This is the last gear in a toy robot's foot. It turns the axle that carries the drive wheels. Positions are measured along the axle from the face of its collar.

- Axle: a knurled seat 3 mm in diameter, from the collar to 3.8 mm. The knurl's crests stand 0.2 mm over that diameter. The gear goes on from the far end and must turn with the axle.
- Driver: a nylon pinion of 9 teeth, module 0.5, shifted 0.35, at 7.92 mm centres, covering 1.3 to 4.2 mm. Reduction: 22:9.
- Another wheel passes close to the axle from 4.2 mm on, so stop short of that.
- The case allows 12.7 mm across, but up to 1.2 mm a boss beside the driver comes within 5.7 mm of the axle's centre line. The floor is near, and the case cannot grow.
- Torque: 15 mN m running, 73 mN m with the motor stalled.
- The line has a hand press and no gauges.
- 400,000 a year.

The ratio asks for 22 teeth. At module 0.5 the tips are 12.1 mm across, which leaves 0.3 mm all round in the case.

A stalled motor puts 73 / 5.5 = 13 N on the teeth. I make the face 2.3 mm wide, all of it under the driver and 0.3 mm clear of the boss, and the root stress is then about 13 / (2.3 x 0.5 x 0.33) = 34 MPa. Acetal bears that, and it runs well against the nylon pinion.

A 2.3 mm bore would be a short grip on the axle, so a hub carries on to the collar and makes the gear 3.8 mm long. The hub is at least 5.6 mm across, with 1.3 mm of wall round a 2.97 mm bore, and the knurl bites into it. The gear is pressed on until the hub meets the collar, which puts the teeth in place without a gauge.

The outer face is flat and ends at 3.8 mm, clear of the passing wheel.

The part in build123d (millimetres):

```python
"""Axle gear. Its hub is pressed up to the axle's collar.
Here z = 0 is the flat outer face, and z runs toward the collar, which the hub meets at z = 3.8."""

import math
from itertools import accumulate
from build123d import *

CUT = Mode.SUBTRACT
S = "smooth"  # an outline runs through this point without a corner
FAR = 45  # where a prism, pocket or post ends if no end is given
DRAFT = 1.0
KNURL_FIT = 0.03
LEAD_IN = 0.3
BORE_LAND = 2.8
MODULE = 0.5
SPUR_TEETH = 22
BACKLASH = 0.06
ADDENDUM = 1.1
PINION_ADDENDUM = 1.25
AXLE_GEAR_X = (-0.1, -2.4, -3.9)
AXLE_SEAT = 3


def tan(degrees):
    return math.tan(math.radians(degrees))


def cos(degrees):
    return math.cos(math.radians(degrees))


def shifted(points, by, closed=True):
    """The points moved to the right of their own line, with mitred corners."""
    moved = []
    for k, p in enumerate(points):
        sides = [(points[k - 1], p)] * (closed or k > 0) + [(p, points[(k + 1) % len(points)])] * (closed or k < len(points) - 1)
        normals = [((b[1] - a[1]) / math.dist(a[:2], b[:2]), (a[0] - b[0]) / math.dist(a[:2], b[:2])) for a, b in sides]
        (au, av), (bu, bv) = normals[0], normals[-1]
        reach = by / max(1 + au * bu + av * bv, 0.3)
        moved.append((p[0] + (au + bu) * reach, p[1] + (av + bv) * reach, *p[2:]))
    return moved


def grown(outline, by):
    area = sum(a[0] * b[1] - a[1] * b[0] for a, b in zip(outline, [*outline[1:], outline[0]]))
    return shifted(outline, math.copysign(1, area) * by)


def contour(outline, spots):
    """Straight edges from corner to corner, and splines through the smooth points."""
    count = len(outline)
    corners = [k for k, p in enumerate(outline) if S not in p]
    edges = []
    for a, b in zip(corners, [*corners[1:], corners[0] + count]):
        run = [k % count for k in range(a, b + 1)]
        steps = [0, *accumulate(math.dist(outline[i][:2], outline[j][:2]) for i, j in zip(run, run[1:]))]
        points = [spots[k] for k in run]
        edges.append(Edge.make_line(*points) if len(run) == 2 else Edge.make_spline(points, parameters=steps))
    return Wire(edges)


class MouldSide:
    """One side of a parting plane: u and v lie in the plane, h is the height along the pull."""

    def __init__(self, plane, sign):
        self.plane, self.sign, self.pull = plane, sign, plane.z_dir * sign

    def at(self, u, v, h):
        return self.plane.origin + self.plane.x_dir * u + self.plane.y_dir * v + self.pull * h

    def level(self, outline, h, grow=0.0):
        return contour(outline, [self.at(p[0], p[1], h) for p in grown(outline, grow)])

    def prism(self, outline, start=0.0, end=FAR, grow=0.0, draft=DRAFT):
        """The outline at start, narrowing by the draft on its way to end."""
        return Solid.make_loft([self.level(outline, start, grow), self.level(outline, end, grow - tan(draft) * abs(end - start))], ruled=True)

    def pocket(self, outline, start, end=FAR, grow=0.0, draft=DRAFT):
        """The outline at start, widening by the draft on its way to end."""
        return self.prism(outline, start, end, grow, -draft)

    def post(self, at, d, start, end=FAR, draft=DRAFT):
        """Round, d across at start, widening by the draft on its way to end."""
        foot = Plane(self.at(*at, start), x_dir=self.plane.y_dir, z_dir=self.pull * math.copysign(1, end - start))
        length = abs(end - start)
        return Solid.make_cone(d / 2, d / 2 + tan(draft) * length, length, foot) if draft else Solid.make_cylinder(d / 2, length, foot)

    def bore(self, at, d, mouth, end, draft=0):
        """A hole from its mouth, where it has a lead-in, to end. If it has draft, a land at its end keeps the size d."""
        r, way = d / 2, math.copysign(1, end - mouth)
        inside, land = mouth + way * LEAD_IN, end - way * BORE_LAND
        wide = r + tan(draft) * abs(land - inside)
        profile = [(0, mouth), (wide + LEAD_IN, mouth), (wide, inside), *([(r, land)] if draft else []), (r, end), (0, end)]
        return Solid.revolve(Face(Wire.make_polygon([self.at(at[0], at[1] + out, h) for out, h in profile])), 360, Axis(self.at(*at, 0), self.pull))

    def mound(self, base, start, top, height):
        """Facets from the outline base at start to the outline top, whose height may change with v."""
        return Solid.make_loft([self.level(base, start), contour(top, [self.at(*p[:2], height(p[1])) for p in top])], ruled=True)

    def lathe(self, profile, origin, way):
        """Half a body of revolution whose axis lies in the parting: (along, radius) from end to end."""
        start, along = self.at(*origin, 0), (self.at(*way, 0) - self.plane.origin).normalized()
        face = Face(contour(profile, [start + along * p[0] + along.cross(self.pull) * -p[1] for p in profile]))
        return Solid.revolve(face, 180, Axis(start, along))


UP = MouldSide(Plane.XY, 1)


def half_tooth(teeth, shift, r):
    """Half the angle that an involute tooth takes up at radius r, in radians."""
    involute = lambda a: math.tan(a) - a
    pitch = MODULE * teeth / 2
    thickness = MODULE * (math.pi / 2 + 2 * shift * tan(20)) - BACKLASH
    return thickness / 2 / pitch + involute(math.radians(20)) - involute(math.acos(min(pitch * cos(20) / r, 1)))


def spur(teeth, shift=0.0):
    """A gear's face, with a tooth on +x."""
    pitch = MODULE * teeth / 2
    root, tip = pitch + MODULE * (shift - 1.25), pitch + MODULE * min(ADDENDUM + shift, PINION_ADDENDUM)
    start = max(root + 0.1, pitch * cos(20))
    flank = [(r, half_tooth(teeth, shift, r)) for r in (root, start, (start + tip) / 2, tip)]
    edges = []
    for k in range(teeth):
        spot = lambda r, a: Vector(r * math.cos(2 * math.pi * k / teeth + a), r * math.sin(2 * math.pi * k / teeth + a))
        up, down = [spot(r, -a) for r, a in flank], [spot(r, a) for r, a in flank[::-1]]
        edges += [Edge.make_line(*up[:2]), Edge.make_three_point_arc(*up[1:]), Edge.make_line(up[3], down[0]), Edge.make_three_point_arc(*down[:3]),
            Edge.make_line(*down[2:])]
        edges.append(Edge.make_line(down[3], spot(root, 2 * math.pi / teeth - flank[0][1])))
    return Face(Wire(edges))


face, length = (AXLE_GEAR_X[0] - x for x in AXLE_GEAR_X[1:])
with BuildPart() as part:
    extrude(spur(SPUR_TEETH), face, dir=(0, 0, 1))
    add(UP.post((0, 0), AXLE_SEAT + 2.6, length, 0))
    add(UP.bore((0, 0), AXLE_SEAT - KNURL_FIT, length, 0), mode=CUT)

result = part.part
```
